A household floor robot tends to tip back over its drive axle when its rear water tank is full. This weight sits with its centre 99 mm ahead of the axle and must add at least 0.25 N m of nose-down moment. It stands on a flat plastic floor, in a space 31 mm wide and 45 mm long between ribs, over two upright plastic posts 24 mm apart along that length. The posts are 29.7 mm high and taper from 7.1 mm at the foot to 6.5 mm at the top, where each takes a 2.9 mm screw with a 9 mm washer. The air is indoor and at times damp. 200,000 are needed a year.

The moment asks for 0.25 / (9.81 × 0.099) = 0.26 kg on a small footprint. Die-cast zinc, at 6.7 g/cm³, would weigh 0.25 kg in the same shape and fall just short, so the weight is steel.

A 44 mm length of 30 mm square bar fits the space. Less two holes it has 36,950 mm³, which is 0.29 kg and 0.28 N m. Sawing and drilling are all the shaping it needs.

The bar's 30 mm also sets the height. It stands 0.3 mm above the posts, so the washers clamp the steel and not the plastic. That takes bright-drawn bar, which is at most 0.13 mm under size; hot-rolled bar can be more than 0.3 mm under, and would lie loose below the washers. The two 7.5 mm holes, 24 mm apart, clear the posts at their thickest and are still covered by the 9 mm washers. Tumbling takes off the saw's burrs, and zinc plating keeps rust away in damp air.

The part in FreeCAD (millimetres):

```python
"""Counterweight. Keeps the caster on the floor when the tank is full and the mop is lifted.

Drawn on end: its length runs along z from 0, and the holes for the upright posts run along y.
"""

import FreeCAD as App
import Part
from FreeCAD import Vector

WEIGHT_W = 30
WEIGHT_L = 44
WEIGHT_PITCH = 24

WEIGHT_HOLES, WEIGHT_BORE = [(WEIGHT_L + side * WEIGHT_PITCH) / 2 for side in (1, -1)], 7.5

w = WEIGHT_W / 2
weight = Part.makeBox(WEIGHT_W, WEIGHT_W, WEIGHT_L, Vector(-w, -w, 0))
for z in WEIGHT_HOLES:
    weight = weight.cut(Part.makeCylinder(WEIGHT_BORE / 2, WEIGHT_W, Vector(0, -w, z), Vector(0, 1, 0)))

result = weight
Part.show(result)
```
